A metal strap pin with a flat base 12 mm across is screwed to the gently curved, painted edge of a guitar by one 3.5 mm screw. Something must lie between the two so that the pin doesn't mark the paint when the strap jerks it with up to 200 N or twists it. It gets damp with sweat, and 1,000 are used a year.

The job is to be soft: to spread the pin's pressure, fill the gap that a flat base leaves on a curved edge, and rub on paint without scratching it. Felt does all three, and it is stamped from sheet in one stroke.

The washer is 12 mm across, the same as the pin's base, so that no metal edge reaches the paint and no felt sticks out. The 4 mm hole leaves 0.25 mm round the screw, enough to slip over the thread yet stay centred. At 1.5 mm thick it adds nearly two fifths to the lever by which the strap tips the pin, since the strap pulls at the pin's waist, some 3.9 mm above the base. Thicker felt would add more, and the gap at the curved edge, about 0.2 mm, doesn't call for it.

CAD program (OpenSCAD, mm):

```openscad
// Felt washer.

$fn = 96;

PIN_D = 12;
FELT_T = 1.5;
FELT_BORE = 4;

bore = FELT_BORE;
outside = PIN_D;
height = FELT_T;

eps = 0.01;

difference() {
    cylinder(d = outside, h = height);
    translate([0, 0, -eps])
        cylinder(d = bore, h = height + 2 * eps);
}
```
